Two shafts in a small finger drive run parallel but 0.27 mm apart, and the offset circles at up to 9,800 rpm. This floating piece passes rotation from one to the other, 0.10 N m rated and 0.17 N m at peak. Each shaft offers two opposite lugs, 1.42 mm wide and 1 mm high, lying between 7.8 and 10 mm in diameter; the two pairs stand at right angles.

The shafts' faces are 1.2 mm apart, and a 2 mm motor shaft passes through the middle, in line with one of them. The housing bore around the piece is 11 mm. There is grease, and both pairs of lugs are hardened. Plan for 200 a year.

With lugs from both sides in one plane, a flat disc with four notches is enough. It slides along one pair of lugs while the other pair slides in it.

- **Thickness:** 1 mm in the 1.2 mm gap, which leaves 0.2 mm of end float.
- **Diameter:** 10 mm. It wanders 0.27 mm, so it still clears the 11 mm bore by 0.23 mm.
- **Notches:** 1.5 mm wide, 0.08 mm over the lugs. Their straight flanks run in to a radius of 3.3 mm; the lugs come in no further than 3.9 - 0.27 = 3.63 mm, so they never reach the round ends.
- **Hole:** 3 mm, which clears the motor shaft by 0.23 mm at full offset.

The flanks rub on every motor turn, so the disc is 420 stainless, hardened. It is notched on the end of a turned stub, parted off and ground on both faces.

The part in CadQuery (millimetres):

```python
"""Cross disc."""

import cadquery as cq

LUG_W = 1.5
DISC_D, DISC_T = 10, 1
DISC_HOLE_D, DISC_NOTCH_R = 3, 3.3


def cross_disc():
    """Two notches for one shaft's lugs, across them two for the other's, and a hole for the motor shaft."""
    notches = (
        cq.Workplane("XY")
        .polarArray(DISC_NOTCH_R + DISC_D / 2, 0, 360, 4)
        .slot2D(DISC_D + LUG_W, LUG_W)
        .extrude(DISC_T)
    )
    return (
        cq.Workplane("XY")
        .circle(DISC_D / 2)
        .circle(DISC_HOLE_D / 2)
        .extrude(DISC_T)
        .cut(notches)
    )


result = cross_disc()
```
